When a dispensing valve opens, something solid has to end the stroke, and that is this part's task. It sits on a 5.95 mm stem, directly under the end of a 10 mm cylinder rod. With the valve shut, the rod's end is 9.5 mm above a fixed brass face, which is 12.6 mm across with an 8 mm hole; travel must be 5 mm. The blow is up to 344 N, up to 100 times a minute. The stem has a groove for locking, 5.4 mm at its floor and 2.4 mm wide, centred 2.25 mm below the rod's end. While the stem is being screwed in, a spanner 5 mm thick has to reach flats only 2.5 mm long on the rod, so the part must be able to move out of the way. Two posts leave a free radius of 14.8 mm. 1,500 a year.

The height follows from the travel: 9.5 − 5 = 4.5 mm. I turn it from 303 stainless and ream it to 6 mm, so that it slides on the stem. Slack, it drops onto the brass face and clears the rod's flats for the spanner. Then it is pushed up against the rod and locked.

One radial M3 hole at mid-height meets the stem's groove. A 3 mm set screw on the groove's floor ends 0.3 mm inside the 12 mm outside. The screw only keeps the collar in place, since the blow goes straight from rod to collar to brass.

With its edges broken by 0.2 mm, the collar bears on about 48 mm² of brass, or 7 MPa at 344 N. Against the rod, whose flats take some of the end face, it is about 11 MPa.

CAD program (build123d, mm):

```python
"""Collar. Between the rod's end and the gland, it ends the opening stroke. With its screw slack it slides 5 down the shut stem, and an ordinary spanner fits the rod's flats."""

from build123d import *

BREAK = 0.2
M3 = (3, 0.5)
COLLAR_D, COLLAR_H = 12, 4.5
STEM_D = 6


def land(d, z0, z1, below=0.0, above=0.0, slope=1.0):
    """Outline points (diameter, z) of a turned step, chamfered at its lower and upper end; slope is radial over axial."""
    start = [(d - 2 * below * slope, z0), (d, z0 + below)] if below else [(d, z0)]
    return start + ([(d, z1 - above), (d - 2 * above * slope, z1)] if above else [(d, z1)])


def hollow(d, z0, z1, below=0.0, above=0.0, slope=1.0):
    """The same for a bore, whose chamfers open outward."""
    return land(d, z0, z1, below, above, -slope)


COLLAR_OUTLINE = land(COLLAR_D, 0, COLLAR_H, BREAK, BREAK)
COLLAR_BORE = hollow(STEM_D, 0, COLLAR_H, BREAK, BREAK)
UP = (Align.CENTER, Align.CENTER, Align.MIN)


def section(points):
    """A closed sketch in the XZ plane through points (diameter, z)."""
    with BuildSketch(Plane.XZ) as sketch:
        with BuildLine():
            Polyline([(d / 2, z) for d, z in points], close=True)
        make_face()
    return sketch.sketch


def half(outline):
    """The sketch between an outline and the axis."""
    return section([(0, outline[0][1])] * (outline[0][0] > 0) + outline + [(0, outline[-1][1])] * (outline[-1][0] > 0))


with BuildPart() as collar:
    revolve(half(COLLAR_OUTLINE))
    revolve(half(COLLAR_BORE), mode=Mode.SUBTRACT)
    with Locations(Plane.YZ.shift_origin((0, 0, COLLAR_H / 2))):
        Cylinder(M3[0] / 2, COLLAR_D, align=UP, mode=Mode.SUBTRACT)

result = collar.part
```
